This disc closes the bore of a butterfly valve in a vacuum line and carries one side of its sealing ring. Origin: where bore axis x and stem axis y cross; the disc turns 90° about y.

A retaining plate lies against it at x = 3, with a Ø32.5 register bore from there to x = 3.8. The plate's lip ends near x = 5.5, radius 18. Two vented M3 screws at y = ±9 come through the plate and end at x = 7; no leak path may follow them.

The ring is an O-ring 30 x 3, its middle at x = 6.5, radius 17.2. It seals on a cone running from Ø40 at x = 1.3 to Ø34 at x = 9.24. Squeeze it 20 to 28%, don't let it pull out, and keep metal 0.2 mm off the cone throughout the turn. Pressure puts 101 N on the disc, either way. Quantity: 2,000 a year.

Stretched to a 17.2 mm radius, the ring's cord thins to 3 × √(16.5/17.2) = 2.94 mm. I cut the groove floor as a cone parallel to the seat and 2.25 mm from it, so the squeeze is 23% wherever the ring settles.

The disc's lip starts at x = 7.8. With its edge rounded 0.15 mm it stands about 2.5 mm from the plate's lip, too narrow for the cord to escape. Its rim follows a sphere of 18.92 mm about the turning centre, which stays 0.25 mm inside the seat at every angle.

The part is 304, turned, then drilled and tapped. A Ø32.46 register centres it in the plate. At 8 mm thick it takes blind M3 holes, tapped 5.5 mm deep for 4 mm of screw, with 1.2 mm of steel left beyond the drill point. A straight Ø30 land on the front gives the chuck jaws a grip.

CAD program (FreeCAD, mm):

```python
"""Disc."""

import FreeCAD as App
import Part
from FreeCAD import Vector
from math import atan2, cos, hypot, radians, sin, sqrt, tan

DRILL_POINT = 140
DISC_RING_D, DISC_CORD = 30, 3
RING_R, OFFSET = 17.2, 6.5  # middle of the fitted cord from the bore's axis and from the stem's
FITTED_CORD = DISC_CORD * sqrt((DISC_RING_D + DISC_CORD) / 2 / RING_R)  # thinned by 4% of stretch
GROOVE_DEPTH = 2
SEAT_ANGLE = atan2(OFFSET, RING_R)
FLOOR_SPHERE = hypot(OFFSET, RING_R) - FITTED_CORD / 2
DISC_SPHERE = FLOOR_SPHERE + GROOVE_DEPTH
JOINT = 3
LIP_BACK = 7.8
LIP_FRONT = 9
DISC_FRONT = 11
REGISTER_D, REGISTER_CHAMFER = 32.5, 0.3  # centres the disc in the plate
LIP_ROUND, FLOOR_ROUND = 0.15, 0.2
DISC_LAND_D = 30
SCREW_D = 3
SCREW_YS = (-9, 9)
SCREW_TAP, SCREW_DRILL = 5.5, 6.3  # depths in the disc: tapped 3 pitches past the tip
TAP_DRILL = {3: 2.5, 5: 4.2, 6: 5}
PLAY = 0.04


def blind_hole(d, depth, tap=0, tap_depth=0):
    """A drilled hole with its point, down from z = 0, and its thread."""
    down = Vector(0, 0, -1)
    point = d / 2 / tan(radians(DRILL_POINT / 2))
    hole = Part.makeCylinder(d / 2, depth, Vector(0, 0, 0), down)
    hole = hole.fuse(Part.makeCone(d / 2, 0, point, Vector(0, 0, -depth), down))
    if tap:
        hole = hole.fuse(Part.makeCylinder(tap / 2, tap_depth, Vector(0, 0, 0), down))
    return hole.removeSplitter()


def tapped_hole(d, tap_depth, drill_depth):
    return blind_hole(TAP_DRILL[d], drill_depth, d, tap_depth)


def groove_floor():
    """Both ends of the cone on which the ring seals, as (x, radius)."""
    r = (REGISTER_D - PLAY) / 2
    x = (FLOOR_SPHERE - r * cos(SEAT_ANGLE)) / sin(SEAT_ANGLE)
    return (x, r), (LIP_BACK, r - (LIP_BACK - x) * tan(SEAT_ANGLE))


def arc(centre, radius, start, end):
    """The shorter arc from start to end."""
    middle = (start - centre) + (end - centre)
    middle.normalize()
    return Part.Arc(start, centre + middle * radius, end).toShape()


screw_hole = tapped_hole(SCREW_D, SCREW_TAP, SCREW_DRILL)
top, foot = groove_floor()

# round between the lip's back and the sphere
lip_x = LIP_BACK + LIP_ROUND
lip_centre = Vector(lip_x, sqrt((DISC_SPHERE - LIP_ROUND) ** 2 - lip_x ** 2), 0)
lip_start = lip_centre * (DISC_SPHERE / (DISC_SPHERE - LIP_ROUND))
lip_end = Vector(LIP_BACK, lip_centre.y, 0)

# round between the lip's back and the groove's floor
floor_centre = Vector(LIP_BACK - FLOOR_ROUND,
                      foot[1] + FLOOR_ROUND * (tan(SEAT_ANGLE) + 1 / cos(SEAT_ANGLE)), 0)
floor_start = Vector(LIP_BACK, floor_centre.y, 0)
floor_end = floor_centre - Vector(sin(SEAT_ANGLE), cos(SEAT_ANGLE), 0) * FLOOR_ROUND

lip_front = Vector(LIP_FRONT, sqrt(DISC_SPHERE ** 2 - LIP_FRONT ** 2), 0)
front = Part.makePolygon([
    Vector(JOINT, 0, 0),
    Vector(DISC_FRONT, 0, 0),
    Vector(DISC_FRONT, DISC_LAND_D / 2, 0),
    Vector(LIP_FRONT, DISC_LAND_D / 2, 0),
    lip_front,
])
back = Part.makePolygon([
    floor_end,
    Vector(top[0], top[1], 0),
    Vector(JOINT + REGISTER_CHAMFER, top[1], 0),
    Vector(JOINT, top[1] - REGISTER_CHAMFER, 0),
    Vector(JOINT, 0, 0),
])
section = Part.Wire(
    front.Edges
    + [
        arc(Vector(0, 0, 0), DISC_SPHERE, lip_front, lip_start),
        arc(lip_centre, LIP_ROUND, lip_start, lip_end),
        Part.LineSegment(lip_end, floor_start).toShape(),
        arc(floor_centre, FLOOR_ROUND, floor_start, floor_end),
    ]
    + back.Edges
)
disc = Part.Face(section).revolve(Vector(0, 0, 0), Vector(1, 0, 0), 360)

for y in SCREW_YS:
    place = App.Placement(Vector(JOINT, y, 0), App.Rotation(Vector(0, 1, 0), -90))
    disc = disc.cut(screw_hole.transformed(place.toMatrix()))

result = disc
Part.show(result)
```
